- Closes the rear of a servo motor and carries the shaft's rear bearing. Datum: motor axis and the housing's rear face, z rearward.
- Housing: bore 55.2; M3 threads at (26.5, 16.8) and its quarter turns; 2 mm dowel at (26.9, -12.8). Its outline there is a 58.6 mm square with corners cut back to 19.4 from each centre line and to radius 29.5; stay inside it. The housing's top is then milled down to y = 29, as the seat of the power outlet, which ends at z = -0.75.
- Bearing 10 x 26 x 8, from z = -8.5 to -0.5, fixed both ways.
- In front lies a ring-shaped circuit board, 36 mm inside, from z = -10.2 to -8.6, with pins that reach -7.6.
- A turning hub of 17 mm passes through; from z = 4.4 it widens to a 26 mm flange.
- Cover: seats at z = 4, bore 49.06, held by M2.5 screws at (16.8, 26.5) and its quarter turns.
- Encoder carrier: 41.85 outside, seats at z = 4, three M2 screws on radius 18 at 90°, 215° and 325°.
- Loads at the bearing: 96 N sideways, 164 N rearward.
- Both joints to IP67, with 1.5 mm O-ring cord. Up to 95 °C.
- 100,000 a year.

The shield must hold a bearing true to the housing and seal two joints, so every working face is turned about one axis. At 100,000 a year I die cast it in A380 and leave at least 0.3 mm of stock on those faces.

- **Bearing:** the seat is 25.99 mm, a light press when cold. At 95 °C the aluminium has outgrown the steel ring by about 0.02 mm, so the ring sits about 0.01 mm loose; its load stands still, and a common H7 seat may leave as much. The rearward 164 N goes into a solid floor 4.5 mm thick. A circlip groove in front stops the bearing from walking out.
- **Front spigot:** 55.17 mm in the 55.2 bore, 5 mm long. On the housing's milled top the plate's edge stands 0.3 mm proud, a step that touches nothing.
- **Rear spigot:** 49 mm outside for the cover and 42 mm inside for the encoder carrier, so one ring centres both.
- **Seals:** each spigot has a groove 2 mm wide that leaves 1.15 mm for the 1.5 mm cord, a squeeze of about 23%.
- **Holes:** the corner screws and the dowel lie outside the O-rings, so they need no seals. The 4 mm plate gives the M2.5 screws 1.6 diameters of thread.
- **Way for the hub:** 21 mm, 2 mm clear all round.

CAD program (CadQuery, mm):

```python
"""Rear shield."""

import math
import cadquery as cq

FRAME = 60
HOUSING_L = 74.5  # with shield and cover, 91 from the flange face
CHANNEL = 20.1  # axis to the walls of the corner channels, which leave 9.4 round each M5 bolt for its head and washer
CHANNEL_R = 30.2  # floor of the channels
LOBE_R = 2
CHANNEL_FILLET = 1.2
STOCK = 0.4  # left on cast faces that are machined
CAST_FILLET = 0.8
SPIGOT_BORE = 55.2  # takes the shield, and lets the stator pass
LEAD_IN = 0.5  # chamfer of seats and shaft ends
SHAFT_WAY = 21
SCREW_OUT, SCREW_ACROSS = 26.5, 16.8  # corner screws of shield and cover, as two mirrored pinwheels
DOWEL_HOLE = 2.2
DOWEL_AT = (26.9, -12.8)
SHIELD_T = 4
SHIELD_INSET = 0.7
SPIGOT_L = 5
SPIGOT_PLAY, SPIGOT_CHAMFER = 0.03, 0.4
SPIGOT_INSIDE_R = 24.2
REAR_SPIGOT_D, REAR_SPIGOT_BORE, REAR_SPIGOT_L = 49, 42, 4
GROOVE_W = 2
GROOVE_DEPTH = 1.15
GROOVE_LAND = 1.2
REAR_BOSS_R = 15.8
REAR_SEAT_FIT = 0.01  # M6: the bearing, of clearance C3, is pressed in
CIRCLIP_GROOVE = (27.2, 1.3, 1.8)  # DIN 472, 26: diameter, width, land
BOARD_SCREW_R, BOARD_SCREW_ANGLES = 18, (90, 215, 325)  # uneven, so that the encoder fits one way
M3_CLEAR = 3.4
COVER_DRAFT = 1.5
COVER_BORE = REAR_SPIGOT_D + 0.06
REAR_BEARING = (10, 26, 8, 15.1)  # 6000
REAR_BEARING_Z = 66


def polar(radius, angle):
    return radius * math.cos(math.radians(angle)), radius * math.sin(math.radians(angle))


def pinwheel(x, y):
    """A point and its three copies at quarter turns."""
    return [(x, y), (-y, x), (-x, -y), (y, -x)]


SHIELD_SCREWS = pinwheel(SCREW_OUT, SCREW_ACROSS)
COVER_SCREWS = pinwheel(SCREW_ACROSS, SCREW_OUT)
BOARD_SCREWS = [polar(BOARD_SCREW_R, angle) for angle in BOARD_SCREW_ANGLES]


def revolved(points):
    """A polygon of (radius, z), revolved about z."""
    return cq.Workplane("XZ").polyline(points).close().revolve(360, (0, 0, 0), (0, 1, 0))


def body_outline(inset):
    """The motor's section: a square whose corners are cleared for the mounting bolts."""
    across, between = FRAME - 2 * inset, 2 * (CHANNEL - inset)
    return (
        cq.Sketch()
        .circle(CHANNEL_R - inset)
        .rect(across, across, mode="i")
        .rect(across, between)
        .rect(between, across)
        .clean()
        .reset()
        .vertices()
        .filter(lambda v: math.hypot(v.X, v.Y) > CHANNEL_R)
        .fillet(LOBE_R - inset / 2)
        .reset()
        .vertices()
        .filter(lambda v: abs(math.hypot(v.X, v.Y) - (CHANNEL_R - inset)) < 1e-4)
        .fillet(CHANNEL_FILLET + inset)
        .reset()
    )


REAR_SEAT_R = (REAR_BEARING[1] - REAR_SEAT_FIT) / 2
CIRCLIP_GROOVE_Z = REAR_BEARING_Z - CIRCLIP_GROOVE[1] - HOUSING_L  # its front flank
REAR_SEAT_MOUTH = CIRCLIP_GROOVE_Z - CIRCLIP_GROOVE[2]
REAR_SEAT_FLOOR = REAR_BEARING_Z + REAR_BEARING[2] - HOUSING_L
SPIGOT_R = (SPIGOT_BORE - SPIGOT_PLAY) / 2
SPIGOT_GROOVE = (SPIGOT_BORE / 2 - GROOVE_DEPTH, -SPIGOT_L + GROOVE_LAND)  # root radius, front flank
REAR_GROOVE = (COVER_BORE / 2 - GROOVE_DEPTH, SHIELD_T + REAR_SPIGOT_L - GROOVE_LAND - GROOVE_W)
REAR_SEAT = [(REAR_SEAT_R + LEAD_IN, REAR_SEAT_MOUTH), (REAR_SEAT_R, REAR_SEAT_MOUTH + LEAD_IN), (REAR_SEAT_R, REAR_SEAT_FLOOR),
             (SHAFT_WAY / 2, REAR_SEAT_FLOOR), (SHAFT_WAY / 2, SHIELD_T)]


def shield_casting():
    """The shield as it leaves the die, with stock on its seats; z = 0 is the face that seats on the housing."""
    front, rear, mouth = -STOCK, SHIELD_T + STOCK, REAR_SEAT_MOUTH - STOCK
    end, floor, seat, way = rear + REAR_SPIGOT_L, REAR_SEAT_FLOOR - STOCK, REAR_BEARING[1] / 2 - 0.3, SHAFT_WAY / 2 - STOCK

    def is_root(edge):
        return any(abs(edge.Center().z - z) < 1e-4 for z in (front, floor, rear)) and way + 1 < edge.radius() < SPIGOT_R + 0.55

    return (
        cq.Workplane("XY", origin=(0, 0, front))
        .placeSketch(body_outline(SHIELD_INSET))
        .extrude(rear - front, taper=COVER_DRAFT)
        .union(revolved([(SPIGOT_R + 0.5, front), (SPIGOT_R + 0.3, front - SPIGOT_L), (SPIGOT_INSIDE_R + 0.4, front - SPIGOT_L), (SPIGOT_INSIDE_R, front)]))
        .union(revolved([(REAR_SPIGOT_D / 2 + 0.5, rear), (REAR_SPIGOT_D / 2 + 0.3, end), (REAR_SPIGOT_BORE / 2 - 0.3, end), (REAR_SPIGOT_BORE / 2 - 0.65, rear)]))
        .union(revolved([(0, mouth), (REAR_BOSS_R, mouth), (REAR_BOSS_R + 0.6, front), (0, front)]))
        .cut(revolved([(0, mouth), (seat, mouth), (seat - 0.5, floor), (way - 0.45, floor), (way, rear), (0, rear)]))
        .edges("%CIRCLE")
        .filter(is_root)
        .fillet(CAST_FILLET)
    )


end, small = SHIELD_T + REAR_SPIGOT_L, SPIGOT_CHAMFER
shield = (
    shield_casting()
    # front: boss, spigot and seat face
    .cut(revolved([(0, -FRAME), (0, REAR_SEAT_MOUTH), (SPIGOT_INSIDE_R - 1, REAR_SEAT_MOUTH), (SPIGOT_INSIDE_R - 1, -SPIGOT_L), (SPIGOT_R - small, -SPIGOT_L),
                   (SPIGOT_R, small - SPIGOT_L), (SPIGOT_R, 0), (FRAME, 0), (FRAME, -FRAME)]))
    .cut(revolved([(0, REAR_SEAT_MOUTH), *REAR_SEAT, (0, SHIELD_T)]))
    .cut(cq.Workplane("XY", origin=(0, 0, CIRCLIP_GROOVE_Z)).circle(CIRCLIP_GROOVE[0] / 2).extrude(CIRCLIP_GROOVE[1]))
    # rear: seat of the encoder carrier, spigot and face for the cover
    .cut(revolved([(0, FRAME), (0, SHIELD_T), (REAR_SPIGOT_BORE / 2, SHIELD_T), (REAR_SPIGOT_BORE / 2, end - small), (REAR_SPIGOT_BORE / 2 + small, end),
                   (REAR_SPIGOT_D / 2 - small, end), (REAR_SPIGOT_D / 2, end - small), (REAR_SPIGOT_D / 2, SHIELD_T), (FRAME, SHIELD_T), (FRAME, FRAME)]))
)
for root, z in (SPIGOT_GROOVE, REAR_GROOVE):
    shield = shield.cut(revolved([(root, z), (root + 2, z), (root + 2, z + GROOVE_W), (root, z + GROOVE_W)]))
for places, diameter in ((SHIELD_SCREWS, M3_CLEAR), (COVER_SCREWS, 2.5), (BOARD_SCREWS, 2), ([DOWEL_AT], DOWEL_HOLE)):
    shield = shield.copyWorkplane(cq.Workplane("XY", origin=(0, 0, end))).pushPoints(places).hole(diameter)

result = shield
```
